Each of a spray tank's three openings, two fillers and one drain, needs a threaded neck: 300 a year. The tank is HDPE, 4 mm thick, and cannot be moulded with an accurate thread.

Datum: the flat face around the opening. The drain's hole is 114 mm across. The fillers' holes are cut upright through a face that leans 15 degrees, so they are ovals of 114.6 x 115.7 mm. The face is flat out to 128 mm, then rounds away. The joint must be tight and permanent. The screw cap has an internal M154 x 3 thread; when tight, its skirt ends 3.7 mm above the face. Its foam gasket, 130 x 152 x 4 mm, must be pressed on a flat rim 38 mm above the face. In the fillers a strainer basket, 104.6 mm across with a lip of 112.6, drops in from above, and its lip must rest 6 mm above the face. Liquid pressure reaches 0.1 bar in hard landings, and the contents are pesticides.

HDPE welds best to its own kind, so the ring is of the tank's material and is spin-welded on. The thread must be accurate and 300 a year is few, so I turn it from thick-walled stock instead of paying for a mould with threads.

A spigot 113.8 mm across and 4 mm deep centres the ring in the hole while it spins, to 0.1 mm in the drain and 0.4 mm in the fillers. The weld lies on the flat between the hole's edge and 128 mm. Pressure lifts the closed neck with only about 140 N, which is under 0.1 MPa on that area.

The lower bore is 105 mm and ends in a step 6 mm up, where the strainer's lip rests. Above it the bore opens to 134 mm, which leaves a rim 8 mm wide under the gasket. The M154 x 3 thread takes the top 24 mm. Below it the outside is relieved to 142 mm, so the cap's skirt runs free; the wall there is 4 mm, the thinnest in the ring.

The model, in CadQuery:

```python
"""Neck ring."""

import cadquery as cq

NECK_OPENING = 114
NECK_RING_H = 38
NECK_BORE = 105
NECK_SPIGOT = 4
CAP_THREAD_D = 154
CAP_THREAD = 24


def neck_ring_section():
    r, inner, spigot, start = CAP_THREAD_D / 2, NECK_BORE / 2, NECK_OPENING / 2 - 0.1, NECK_RING_H - CAP_THREAD
    return [(inner, -NECK_SPIGOT), (spigot, -NECK_SPIGOT), (spigot, 0), (r - 6, 0), (r - 6, start - 2), (r - 4, start - 2), (r, start + 2), (r, NECK_RING_H - 2), (r - 2, NECK_RING_H),
            (r - 10, NECK_RING_H), (r - 10, 6), (inner, 6)]


points = neck_ring_section()

result = cq.Workplane("XZ").polyline(points).close().revolve(360, (0, 0, 0), (0, 1, 0))
```
